Two tension rods on a crusher each carry a coil spring of 70 mm outside diameter and 11 mm wire, loaded to about 5 kN. One of these parts seats each end of each spring and centres it on the 20 mm rod. The inner one rests in a round recess, 75 mm wide and 3 mm deep, over a slot of 36 × 56 mm with 10 mm corner radii. The outer one is pushed by an M20 nut, 30 mm across flats, and moves with the rod in a space 110 mm wide. The rod slides through the inner one and rocks about 2 degrees each way, 5.5 times a second, in dust. The same part should serve at both ends: 160 a year.

One turned shape does both jobs: a flange for the spring to push on, and a spigot to centre it.

The flange is 74 mm in diameter and drops into the 75 mm recess. The slot's corners reach about 30 mm from the centre, so the flange still rests on 6 mm of metal there. It is 10 mm thick, and at the outer end it spreads the nut's load out to the coil.

The spigot is 47 mm in diameter and 10 mm high. It enters the spring's 48 mm inside with 0.5 mm all round, and a chamfer leads the coil on.

The 23 mm bore leaves 1.5 mm round the rod. Over the part's 20 mm length that allows about 8 degrees of tilt, well above the 2 degrees needed, so the rod does not bind.

Loads are low and the part is renewed when worn, so it is S235 bar, turned, drilled and parted off.

The part in build123d (millimetres):

```python
"""Spring cup. The spring sits on z = 0, round the spigot."""

from build123d import *

SPRING_OD = 70
SPRING_WIRE = 11
CUP_D, CUP, CUP_BORE, CUP_SPIGOT = 74, 10, 23, 10


def turned(outline):
    """An outline of (radius, z), revolved about z."""
    with BuildPart() as body:
        with BuildSketch(Plane.XZ):
            Polygon(*outline, align=None)
        revolve(axis=Axis.Z)
    return body.part


def cup_outline():
    spigot = SPRING_OD / 2 - SPRING_WIRE - 0.5
    return [(CUP_D / 2 - 1, -CUP), (CUP_D / 2, 1 - CUP), (CUP_D / 2, 0), (spigot, 0), (spigot, CUP_SPIGOT - 2), (spigot - 2, CUP_SPIGOT)]


outside = cup_outline()
inside = [(CUP_BORE / 2, -CUP), (CUP_BORE / 2, CUP_SPIGOT)]
grooves = ()

with BuildPart() as body:
    add(turned(outside + inside[::-1]))
    for outline in grooves:
        add(turned(outline), mode=Mode.SUBTRACT)

result = body.part
```
